The neck joins the handle to the body of a window cleaning robot and leads the fan's exhaust up into the hollow handle. Heights are from the glass, radii from the fan's axis, in mm.
- Below: the shell's flat seat at z 71, in a recess Ø61.4. Four 2.9 × 13 screws come up on radius 22 at 45°, heads at z 67.5.
- Above: the handle's flat underside at z 93, with a hole Ø36.8. Four equal screws come down at the same places, heads at z 98.5.
- Inside: the fan's motor, Ø28, up to z 87.5, with 5 l/s of damp air round it.
- Load: 90 N upward on the handle, 51 from the axis.
- Outside: fingers reach under the handle, so the top should be slim.
- Needed: 60,000 a year.

Fingers want a slim neck, the screws a wide one. The answer is a hollow cone, 61 mm across at the foot and 51 mm at the top, where it just encloses the four screw bosses. It is injection moulded in ABS with 2 mm walls.

The pull puts 90/4 + 90 × 51 / (2 × 31.1) = 96 N on each near screw. Upper and lower screws share one boss: their tips end at z 85.5 and 80.5, so they stay 5 mm apart. Thin ribs tie each boss to the wall.

A bore of 34 mm in the top passes 5 l/s at 5.5 m/s. The spigot round it enters the handle's hole and centres it. Between the bosses the top face is sunk 0.6 mm, so that the handle bears on the rim and the bosses, and a gate mark on its underside has room.

The model, in build123d:

```python
"""Neck."""

import math
from build123d import *

WALL = 2  # outer mouldings
DRAFT = 1
PIN_DRAFT = 0.6  # ribs, bosses and bores
LARGE = dict(d=2.9, head=5.5, high=2.4, pilot=2.3, clear=3.2, boss=6)
NECK_Z, NECK_R, NECK_TOP_R = 71, 30.5, 25.5
HANDLE_Z = 93
NECK_SCREW_R = 22
NECK_BORE_R = 17
NECK_RELIEF, NECK_RELIEF_DEPTH = (19.4, 24.4), 0.6  # the handle bears on the neck's rim and bosses, and its gate lies between them


def lean(height, angle=DRAFT):
    return abs(height) * math.tan(math.radians(angle))


def polar(r, angle, y=0):
    return r * math.cos(math.radians(angle)), y + r * math.sin(math.radians(angle))


def peg(d, z0, z1, angle=PIN_DRAFT, mode=Mode.ADD):
    """A round boss or hole of diameter d at z0, which narrows toward z1 (widens, if the angle is negative)."""
    ends = (d / 2, d / 2 - lean(z1 - z0, angle))[:: 1 if z1 > z0 else -1]
    with Locations((0, 0, (z0 + z1) / 2)):
        if angle:
            Cone(*ends, abs(z1 - z0), mode=mode)
        else:
            Cylinder(d / 2, abs(z1 - z0), mode=mode)


def drafted(outline, z0, z1, angle=DRAFT):
    """A prism that narrows from z0 to z1. outline(inset) draws its section."""
    with BuildPart() as prism:
        for z, inset in ((z0, 0), (z1, lean(z1 - z0, angle))):
            with BuildSketch(Plane.XY.offset(z)):
                outline(inset)
        loft(ruled=True)
    return prism.part


def rib(length, width, z0, z1, angle=PIN_DRAFT, corner=0):
    """A drafted bar along x that narrows from z0 to z1."""
    if corner:
        return drafted(lambda i: RectangleRounded(length - 2 * i, width - 2 * i, corner - i), z0, z1, angle)
    return drafted(lambda i: Rectangle(length - 2 * i, width - 2 * i), z0, z1, angle)


def profile(corners):
    """A face through corners (a, b) or (a, b, rounding)."""
    with BuildSketch() as face:
        with BuildLine():
            Polyline(*[c[:2] for c in corners], close=True)
        make_face()
        for c in corners:
            if len(c) > 2 and c[2] > 0:
                fillet(face.vertices().sort_by_distance((*c[:2], 0))[0], c[2])
    return face.sketch


def turned(corners):
    """The solid that a profile of (radius, height) gives about z."""
    with BuildPart() as solid:
        with BuildSketch(Plane.XZ):
            add(profile(corners))
        revolve(axis=Axis.Z)
    return solid.part


NECK_SCREWS = [polar(NECK_SCREW_R, 45 + 90 * k) for k in range(4)]


def neck_body(t=0):
    slope = (NECK_R - NECK_TOP_R) / (HANDLE_Z - NECK_Z)
    return turned([(0, NECK_Z), (NECK_R - t, NECK_Z), (NECK_TOP_R - t + slope * t, HANDLE_Z - t), (0, HANDLE_Z - t)])


def sector(radii, start, end, bar):
    """Part of a ring between two bars."""
    ends = [[polar(r, a + s * math.degrees(math.asin(bar / 2 / r))) for a, s in ((start, 1), ((start + end) / 2, 0), (end, -1))] for r in radii]
    with BuildSketch() as face:
        with BuildLine():
            for arc in ends:
                ThreePointArc(*arc)
            for k in (0, -1):
                Line(ends[0][k], ends[1][k])
        make_face()
        fillet(face.vertices(), 1)
    return face.sketch


middle = (NECK_Z + HANDLE_Z) / 2
with BuildPart() as room:
    add(neck_body(WALL))
    with Locations(*NECK_SCREWS):
        peg(LARGE["boss"] - 0.2, NECK_Z, HANDLE_Z, -PIN_DRAFT, Mode.SUBTRACT)
    with PolarLocations(NECK_SCREW_R + 5, 4, 45):
        add(rib(8, 1.1, NECK_Z + 1, HANDLE_Z, -PIN_DRAFT), mode=Mode.SUBTRACT)
with BuildPart() as neck:
    add(neck_body())
    add(room.part, mode=Mode.SUBTRACT)
    peg(2 * (NECK_BORE_R + 1.3), HANDLE_Z, HANDLE_Z + WALL, 3)  # spigot for the handle's hole
    peg(2 * NECK_BORE_R, HANDLE_Z - WALL, HANDLE_Z + WALL, mode=Mode.SUBTRACT)
    with BuildSketch(Plane.XY.offset(HANDLE_Z)), PolarLocations(0, 4):
        add(sector(NECK_RELIEF, -45, 45, LARGE["boss"] + 1))
    extrude(amount=-NECK_RELIEF_DEPTH, mode=Mode.SUBTRACT)
    with Locations(*NECK_SCREWS):
        for z in (NECK_Z, HANDLE_Z):
            peg(LARGE["pilot"] + 0.1, z, middle, mode=Mode.SUBTRACT)

result = neck.part
```
